People in gloves open an air shower's door by a handle on its outer face. Requirements, for 200 a year:

- Two M6 bolts come through the leaf from inside, 220 apart, one above the other, 58 from the leaf's free edge.
- Each screws into a turned stainless insert, 11.7 across and 20 long, which goes into the handle's foot and is welded there.
- Pull: 300 N straight off the door, when someone tugs while it is locked.
- At least 45 free behind the grip for a gloved hand, and 100 of straight grip.
- It may stand out 85 from the leaf.
- Wiped with 70% isopropanol; no ledges or crevices in the grip.

A D bent from one tube has no joint between its feet, so there is nothing to trap dirt. The feet are simply the tube's two ends, 220 mm apart.

The tube is 19 mm across, a comfortable grip, with a 3.5 mm wall. That leaves a bore of 12 for the 11.7 mm insert. Taken as a beam with 300 N in the middle, the grip sees 300 x 220 / 4 = 16.5 N m, which is about 29 MPa, far below the yield of stainless 304.

The grip's axis stands 65 mm out. That gives 55 mm behind it for the hand, and 74.5 overall. Bends of 45 mm radius leave 130 mm straight between them, and are wide enough for the thick wall to bend without kinking. Stainless 304, polished, wipes clean and needs no coating that hands would wear off.

The part in OpenSCAD (millimetres):

```openscad
// Outer pull. A tubular D along x, standing on z = 0.

$fn = 192;

PULL_SPAN = 220;
PULL_OUT = 65;
PULL_D = 19;
PULL_WALL = 3.5;
PULL_R = 45;

eps = 0.01;
x = PULL_SPAN / 2;

// A round bar along the D; its feet reach below z = 0 by foot.
module d_bar(d, foot = 0) {
    // Grip
    translate([-(x - PULL_R) - eps, 0, PULL_OUT])
        rotate([0, 90, 0])
            cylinder(d = d, h = 2 * (x - PULL_R + eps));

    for (side = [0, 1])
        mirror([side, 0, 0]) {
            // Leg
            translate([x, 0, -foot])
                cylinder(d = d, h = PULL_OUT - PULL_R + foot + eps);

            // Bend
            translate([x - PULL_R, 0, PULL_OUT - PULL_R])
                rotate([90, 0, 0])
                    rotate_extrude(angle = 90)
                        translate([PULL_R, 0])
                            circle(d = d);
        }
}

difference() {
    d_bar(PULL_D);
    d_bar(PULL_D - 2 * PULL_WALL, foot = 1);
}
```
